- Job: hold a small bench arm and the lower end of the actuator that tilts it.
- Datum: the shoulder axis, level, 24 mm above the bench; x runs forward.
- Bench: four M6 bolts come up from below at x = 81 and −21 mm, 13 mm each side of centre. The arm covers them from above.
- Boom: a fork with a 30.4 mm gap and ends of 10 mm radius. It turns on a 10 mm sleeve in two bushes, 12 mm outside, each 9 mm deep with an 18 × 1 mm flange.
- Actuator: pin at x = 61 mm, same height. Its eye is 16 mm wide, 18 mm over the bush flanges, with 9 mm radius, on a 10 mm sleeve clamped by an M6 bolt. Its flat body starts 14 mm from the pin.
- Load: 1,060 N along the actuator, push or pull, at 47 to 87 degrees above the bench.
- Dry room; 60 a year.

The actuator and the shoulder pull the foot in opposite directions, so I want both pins on one solid piece. It is milled from 6061-T6: a 120 × 50 × 10 mm plate with two lugs, 28 mm wide.

At a 61 mm lever, 1,060 N makes 65 N m. Over 102 mm between bolt rows that is about 630 N a row, light work for two M6 threads. The holes are tapped through the plate, as no spanner reaches a nut under the arm.

The shoulder lug is bored 12 mm right through for both bushes. Its 28 mm width plus two flanges leaves 0.4 mm of end play in the boom's fork.

The front lug is a fork with an 18.4 mm slot and 4.8 mm cheeks. One cheek has a 10 mm hole for the sleeve and the other only 6.2 mm for the bolt, so the sleeve stops there and tightening doesn't close the slot. The slot's floor is 3 mm below the eye. The lugs' 10 mm radius stays inside the actuator's 14 mm.

The model, in CadQuery:

```python
"""Foot. The origin lies on the bench, straight below the shoulder axis; z runs up. The front is at -x, so x has the opposite sign to the brief's."""

import cadquery as cq

EDGE = 0.5  # broken edges and lead-ins
FINE_EDGE = 0.3
BAR = 20  # length of each lug along x, twice the radius of its round end
BAR_W = 28
SLOT_W = 18.4  # narrow forks: an eye, two bush flanges and their end play
BOLT_HOLE = 6.2
LEAD_IN = 0.4  # on the inner edges of every fork
BUSH_OD = 12
SLEEVE_SEAT = 10
FOOT_X = (-90, 30)  # front end, rear end
FOOT_W, FOOT_T, FOOT_R = 50, 10, 6
FOOT_HOLES_X, FOOT_HOLE_Y, FOOT_THREAD = (-81, 21), 13, 6  # tapped M6: the bolts come up through the bench, clear of the arm
PIN_H = 24
FOOT_SPAN = 61  # shoulder to the rear pin of its actuator
FOOT_SLOT_Z = 12
BENCH_BOLTS = [(x, s * FOOT_HOLE_Y) for x in FOOT_HOLES_X for s in (-1, 1)]


def bore(plane, places, d, depth, lead):
    """Cutters for holes that go down from a plane, with a lead-in at each end."""
    r = d / 2
    cutter = (
        cq.Workplane("XZ")
        .polyline([(0, 0), (r + lead, 0), (r, -lead), (r, lead - depth), (r + lead, -depth), (0, -depth)])
        .close()
        .revolve(360, (0, 0, 0), (0, 1, 0))
        .val()
    )
    return plane.pushPoints(places).eachpoint(lambda loc: cutter.moved(loc), useLocalCoordinates=True)


def foot_lug(x):
    """One of the foot's lugs, above its plate."""
    r = BAR / 2
    return (
        cq.Workplane("XZ")
        .moveTo(x - r, FOOT_T)
        .lineTo(x - r, PIN_H)
        .threePointArc((x, PIN_H + r), (x + r, PIN_H))
        .lineTo(x + r, FOOT_T)
        .close()
        .extrude(BAR_W / 2, both=True)
    )


def fork_lead_in():
    """Cutter for the inner edge of one cheek, around its round end only."""
    r, y = BAR / 2, SLOT_W / 2
    return (
        cq.Workplane("XY", origin=(-FOOT_SPAN, 0, PIN_H))
        .polyline([(r - LEAD_IN, y), (r + 1, y + LEAD_IN + 1), (r + 1, y)])
        .close()
        .revolve(180, (0, 0, 0), (0, -1, 0))
    )


foot = (
    cq.Workplane("XY")
    .center(sum(FOOT_X) / 2, 0)
    .box(FOOT_X[1] - FOOT_X[0], FOOT_W, FOOT_T, centered=(True, True, False))
    .edges("|Z")
    .fillet(FOOT_R)
    .faces("<Z or >Z")
    .edges()
    .chamfer(EDGE)
)
foot = foot.union(foot_lug(0)).union(foot_lug(-FOOT_SPAN))

slot = cq.Workplane("XY", origin=(-FOOT_SPAN, 0, FOOT_SLOT_Z)).box(
    2 * BAR, SLOT_W, 2 * BAR, centered=(True, True, False)
)
foot = foot.cut(slot).cut(fork_lead_in()).cut(fork_lead_in().mirror("XZ"))

top = cq.Workplane("XY").workplane(offset=FOOT_T)
foot = foot.cut(bore(top, BENCH_BOLTS, FOOT_THREAD, FOOT_T, FINE_EDGE))

side = cq.Workplane("XZ").workplane(offset=BAR_W / 2)
foot = foot.cut(bore(side, [(0, PIN_H)], BUSH_OD, BAR_W, FINE_EDGE))

# the sleeve's seat in the near cheek, the bolt's hole in the far one
foot = foot.cut(bore(side, [(-FOOT_SPAN, PIN_H)], BOLT_HOLE, BAR_W, FINE_EDGE))
foot = foot.cut(bore(side, [(-FOOT_SPAN, PIN_H)], SLEEVE_SEAT, BAR_W / 2, FINE_EDGE))

result = foot
```
